The mast of a training stacker has three level sensors and two limit switches. They need one support that keeps them in line with a flag on the moving carriage.

Heights are from the lower fixing hole, sideways distances from the line through both fixing holes:

- Mast: two end plates with M4 threads 340 mm apart, 8 mm deep, in flush front faces.
- Sensors: at 71.65, 157.65 and 243.65 mm, on the side towards the mast. Each has two M3 screws 13 mm apart in height, 4.1 mm to the left.
- Limit switches: at 36.5 and 303.5 mm, each with two M2 screws 9.5 mm apart. They seat on a plane 14 mm to the left, with their screws 6.4 mm in front of the end plates' faces.
- A bundle of thin wires is tied along the front.
- Load: only the switches' levers, a few newtons.
- One for each of 100 machines a year.

Everything sits on two planes at right angles, so a plain flat bar does the job: 6063, 10 x 20, sawn to 362 and anodised black. Only holes are added, and these set every stop of the axis.

The bar is shifted 4 to the left of its fixing holes. That brings its left edge to the switches' plane at 14, and the sensors' M3 threads almost onto its middle.

The 10 mm thickness leaves 2.6 of metal in front of the switches' M2 threads, which go 6.5 into the edge. The sensors' threads are 6 deep from the rear and don't break through to the wires.

Two 4.5 holes take the M4 screws into the end plates. The bar runs 11 past each hole. Its smooth front and edges let cable ties go round bar and wires without any slots.

The model, in build123d:

```python
"""Lift rail.

x runs up from the underside of the upper end plate, y to the rear and z to the left.
The lower fixing hole lies at x = -329, z = 0, and the end plates' front faces at y = -52.
"""

import math
from collections import namedtuple
from build123d import *

X, Y, Z = Vector(1, 0, 0), Vector(0, 1, 0), Vector(0, 0, 1)
BOTH = (-1, 1)
PITCH = {2: 0.4, 3: 0.5, 4: 0.7, 5: 0.8, 8: 1.25, 16: 1.5}
CORE = {2: 1.6, 3: 2.5, 4: 3.3, 5: 4.2, 8: 6.8, 16: 14.5}
CLEARANCE = {3: 3.4, 4: 4.5, 5: 5.5, 8: 9}
COUNTERBORE = {3: 6.5, 4: 8, 5: 9.5, 8: 15}
COUNTERSINK = 2.24  # ISO 10642, times the thread
LEVELS = 3
LEVEL_PITCH = 86
FIRST_LEVEL = 252
LEVEL_ZS = [FIRST_LEVEL + k * LEVEL_PITCH for k in range(LEVELS)]
AXIS_Z = 101
LIFT_SPAN = 318
LIFT_Z = 272
PLATE_T = 22
PLATE_W = 104
PLATE_H = 32
LONG_BUSH_L = 55
BUFFER_L = 10
SADDLE_H = 17
SADDLE_CHANNEL = 2
SADDLE_Z = AXIS_Z + PLATE_H / 2
MAST_TOP = SADDLE_Z + SADDLE_H - SADDLE_CHANNEL + PLATE_T + LIFT_SPAN
LIFT_RANGE = (MAST_TOP - LIFT_SPAN + BUFFER_L + LONG_BUSH_L / 2 - LIFT_Z, MAST_TOP - BUFFER_L - LONG_BUSH_L / 2 - LIFT_Z)
RAIL_T, RAIL_H, RAIL_OFFSET = 10, 20, 4
RAIL_Y, RAIL_EDGE = -PLATE_W / 2, RAIL_OFFSET + RAIL_H / 2
FLAG_T = 1.21
FLAG_TONGUE = 12
FLAG_REACH = 12
FLAG_Y = -37
SENSOR_HOLE_X = 6.5
SENSOR_HOLE_Y = 12.5
SWITCH_T = 6.4
SWITCH_HOLE_X = 4.75
SWITCH_HOLE_Y = -2.1
SWITCH_BEYOND = 6
SWITCH_PRESSED = 9.4  # from the switch's holes to the flag's tip; the lever trips at 10.7 +-0.8, 3 before the buffer
SWITCH_Y = FLAG_Y - FLAG_REACH - SWITCH_PRESSED - SWITCH_HOLE_Y
PICK_UP = 12
BRACKET_Z = LIFT_Z + 15
LAND = 1
GUIDE_H = 10
BAR_T = 8
NOSE_T = 6.35
BAR_Z = BRACKET_Z + GUIDE_H - 2 * LAND
LOAD_Z = BAR_Z + BAR_T + NOSE_T
Bore = namedtuple("Bore", "at way d depth through thread thread_depth seat seat_depth sink fit ream ream_depth", defaults=(True, 0, 0, 0, 0, 0, False, 0, 0))


def clearance(m, at, way, depth, counterbore=0, sunk=False):
    """A through hole for a screw; at is its mouth on the side of the head."""
    return Bore(Vector(at), way, CLEARANCE[m], depth, seat=COUNTERBORE[m] if counterbore else 0, seat_depth=counterbore, sink=COUNTERSINK * m if sunk else 0)


def tapped(m, at, way, length, through=False):
    return Bore(Vector(at), way, CORE[m], length if through else length + 2 * PITCH[m], through, m, length)


def hole_section(hole):
    """(radius, depth) from the mouth down: countersink; counterbore, thread or reamed length; the hole; and the drill's point under a blind thread or dowel."""
    r, wide, deep = hole.d / 2, (hole.thread or hole.seat or hole.ream) / 2, hole.thread_depth or hole.seat_depth or hole.ream_depth
    if wide and deep >= hole.depth:
        r, wide = wide, 0
    top, point = wide or r, 0.3 * hole.d if (hole.thread or hole.ream) and not hole.through else 0
    mouth = [(hole.sink / 2, 0), (top, hole.sink / 2 - top)] if hole.sink else [(top, 0)]
    return [(0, 0), *mouth, *([(wide, deep), (r, deep)] if wide else []), (r, hole.depth), (0, hole.depth + point)]


def cut_holes(holes):
    add([Plane(hole.at, z_dir=hole.way) * Solid.revolve(outline_face(hole_section(hole), Plane.XZ), 360, Axis.Z) for hole in holes], mode=Mode.SUBTRACT)


def corners(outline):
    """For each (x, y) or (x, y, radius) of a closed outline: where its arc starts, its middle, its end, and the radius (negative if it turns right)."""
    points = [Vector(p[0], p[1]) for p in outline]
    for before, here, after, given in zip(points[-1:] + points, points, points[1:] + points[:1], outline):
        r = given[2] if len(given) > 2 else 0
        if not r:
            yield here, here, here, 0
            continue
        back, on = (before - here).normalized(), (after - here).normalized()
        half = math.acos(back.dot(on)) / 2
        middle = here + (back + on).normalized() * (r / math.sin(half) - r)
        yield here + back * (r / math.tan(half)), middle, here + on * (r / math.tan(half)), math.copysign(r, on.cross(back).Z)


def outline_face(outline, plane=Plane.XY, holes=()):
    def wire(points):
        arcs, edges = list(corners(points)), []
        for (start, middle, end, r), following in zip(arcs, arcs[1:] + arcs[:1]):
            if r:
                edges.append(Edge.make_three_point_arc(start, middle, end))
            if (following[0] - end).length > 1e-6:
                edges.append(Edge.make_line(end, following[0]))
        return Wire(edges)

    return plane * Face(wire(outline), [wire(hole) for hole in holes])


def prism(outline, length, plane=Plane.XY, mode=Mode.ADD, holes=()):
    """Extrudes an outline along its plane's normal."""
    extrude(outline_face(outline, plane, holes), length, dir=plane.z_dir, mode=mode)


def oblong(x0, x1, y0, y1, r=0):
    return [(x0, y0, r), (x1, y0, r), (x1, y1, r), (x0, y1, r)]


def block(x0, x1, y0, y1, z0, z1, mode=Mode.ADD, r=0):
    prism(oblong(x0, x1, y0, y1, r), z1 - z0, Plane.XY.offset(z0), mode)


Rail = namedtuple("Rail", "span side stations ends cam")
BAY_LIFTS = [z - PICK_UP / 2 - LOAD_Z for z in LEVEL_ZS]  # the nose enters 6 below the load, and lifts it 6 off the shelf
LIFT_RAIL = Rail(LIFT_SPAN, 1, [LIFT_Z + z + PICK_UP / 2 - MAST_TOP for z in BAY_LIFTS], [LIFT_Z + z - MAST_TOP for z in LIFT_RANGE], FLAG_TONGUE)


def sensor_places(rail):
    return [Location(Plane((x, RAIL_Y, rail.side * (PLATE_H + FLAG_T) / 2), x_dir=X * rail.side, z_dir=Y)) for x in rail.stations]


def switch_places(rail):
    return [Pos(x + way * (rail.cam / 2 + SWITCH_BEYOND), SWITCH_Y, rail.side * (RAIL_EDGE + SWITCH_T / 2)) * Rot(0, 90 + 90 * way, 0) for x, way in zip(rail.ends, BOTH)]


def rail_bolts(rail):
    return [clearance(4, (x, RAIL_Y - RAIL_T, 0), Y, RAIL_T) for x in (-rail.span - PLATE_T / 2, PLATE_T / 2)]


def switch_holes(rail):
    return [tapped(2, (place.position.X + i * SWITCH_HOLE_X, place.position.Y + SWITCH_HOLE_Y, rail.side * RAIL_EDGE), Z * -rail.side, 6.5) for place in switch_places(rail) for i in BOTH]


def rail_holes(rail):
    sensors = [tapped(3, (place * Pos(i * SENSOR_HOLE_X, SENSOR_HOLE_Y)).position, -Y, 6) for place in sensor_places(rail) for i in BOTH]
    return rail_bolts(rail) + sensors + switch_holes(rail)


rail = LIFT_RAIL

middle = rail.side * RAIL_OFFSET
with BuildPart() as bar:
    block(-rail.span - PLATE_T, PLATE_T, RAIL_Y - RAIL_T, RAIL_Y, middle - RAIL_H / 2, middle + RAIL_H / 2)
    cut_holes(rail_holes(rail))

result = bar.part
```
